This is the lower plate of a six-rotor drone's hub, and 120 are needed a year. From its centre, with x to one side, six arm hinges sit at 0°, 60° and so on, with pivots at 102 mm radius on the x axis and 135 mm on the diagonals, each held by four M3 screws 11 and 29 mm inward of the pivot and 11 mm either side; four leg brackets below take M3 screws at x ±66.9 and ±76.9, y ±52.5 and ±79.5, a hopper hangs from (±48, ±48), a circuit board stands on (±35.5, ±20.5) with a lead passing down from (0, 36), and a pair of 5.5 mm battery leads needs anchoring at (-3, -110). A drifting landing, shared evenly by two neighbouring legs, puts 21 N·m on each of their brackets, about the y axis, and each arm brings up to 7.2 N·m, shared with a plate above.

The landing moment settles the material. If 21 N·m spreads over 66 mm of width, half the distance between the legs, a 2.5 mm plate sees 6 x 21,000 / (66 x 2.5²) = 305 MPa. 7075-T6 yields near 500 MPa, so it holds, though this remains the most stressed place and should be load-tested.

The plate is laser-cut flat, tumbled and anodised. Its 192 x 238 mm outline runs just outside the outermost hinge screws. Windows take out metal between the screw groups, and the plate stays solid beside the leg brackets, where the moment enters. The 58 x 128 mm centre window also lets the board's lead through.

All screw holes are 3.2 mm, clear for M3. Two 3.5 mm holes, 17.5 mm apart, take a cable tie over the battery leads.

CAD program (build123d, mm):

```python
"""Bottom plate."""

import math
from build123d import *

M3_CLEAR = 3.2
HUB_Z, HUB_GAP = 374, 28
HUB_FLOOR, BOTTOM_T = HUB_Z - HUB_GAP / 2, 2.5
BOTTOM_Z = HUB_FLOOR - BOTTOM_T
HUB_QUARTER = [(96, 16), (87, 32), (87, 98.5), (51.5, 119)]
BOTTOM_WINDOWS = [[(44, 20), (78, 20), (76, 36), (44, 36)], [(14, 72), (36, 72), (34, 104), (14, 104)]]
CENTRE_WINDOW, SIDE_WINDOW_X, SIDE_WINDOW = (58, 128), 51, (26, 26)
SIDE_HINGE, SIDE_REACH = 102, 325
CORNER_HINGE, CORNER_REACH = 135, 292
ARMS = [(60 * k, *((SIDE_HINGE, SIDE_REACH) if k % 3 == 0 else (CORNER_HINGE, CORNER_REACH)), 1 if k % 2 else -1) for k in range(6)]
HINGE_SCREWS = [(x, y) for x in (-11, -29) for y in (11, -11)]
SKID_X = 180
SKID_Z = 10
LEG_Y = 66
LEAN = 17.5
LEG_RUN = (BOTTOM_Z - SKID_Z) / math.cos(math.radians(LEAN))
LEG_TOP_X = SKID_X - LEG_RUN * math.sin(math.radians(LEAN))
BRACKET_SCREWS = [(x, y) for x in (-3.5, 6.5) for y in (13.5, -13.5)]
HOPPER_SCREWS = [(x, y) for x in (48, -48) for y in (48, -48)]
BOARD_SCREWS = [(x, y) for x in (35.5, -35.5) for y in (20.5, -20.5)]
LEAD_TIE_AT = (-3, -110)
LEAD_TIE_SPAN = 17.5
TIE_HOLE = 3.5


def quartered(points):
    """The outline whose first quarter runs through the points."""
    half = [*points, *[(-x, y) for x, y in reversed(points)]]
    return [*half, *[(-x, -y) for x, y in half]]


def rounded(points, r):
    with BuildSketch() as outline:
        Polygon(*points, align=None)
        fillet(outline.vertices(), r)
    return outline.sketch


HALF_TURN = Rot(0, 0, 180)
HINGES = [Rot(0, 0, azimuth) * Pos(radius, 0, HUB_Z) for azimuth, radius, _, _ in ARMS]
SIDES = [Rot(0, 0, 0), HALF_TURN]
BRACKET_SEATS = [side * Pos(LEG_TOP_X, y, BOTTOM_Z) for side in SIDES for y in (LEG_Y, -LEG_Y)]
HUB_SCREWS = [(h * Pos(x, y, 0)).position for h in HINGES for x, y in HINGE_SCREWS]
LEG_SCREWS = [(seat * Pos(x, y, 0)).position for seat in BRACKET_SEATS for x, y in BRACKET_SCREWS]
MIRRORS = [(1, 1), (-1, 1), (-1, -1), (1, -1)]

with BuildPart() as plate:
    with BuildSketch():
        add(rounded(quartered(HUB_QUARTER), 4))
        for window in BOTTOM_WINDOWS:
            for sx, sy in MIRRORS:
                add(rounded([(sx * x, sy * y) for x, y in window][::sx * sy], 4), mode=Mode.SUBTRACT)
        RectangleRounded(*CENTRE_WINDOW, 12, mode=Mode.SUBTRACT)
        with GridLocations(2 * SIDE_WINDOW_X, 0, 2, 1):
            RectangleRounded(*SIDE_WINDOW, 6, mode=Mode.SUBTRACT)
        with Locations(LEAD_TIE_AT), GridLocations(LEAD_TIE_SPAN, 0, 2, 1):
            Circle(TIE_HOLE / 2, mode=Mode.SUBTRACT)
        with Locations(*[(p.X, p.Y) for p in HUB_SCREWS + LEG_SCREWS], *HOPPER_SCREWS, *BOARD_SCREWS):
            Circle(M3_CLEAR / 2, mode=Mode.SUBTRACT)
    extrude(amount=BOTTOM_T, dir=(0, 0, 1))

result = plate.part
```
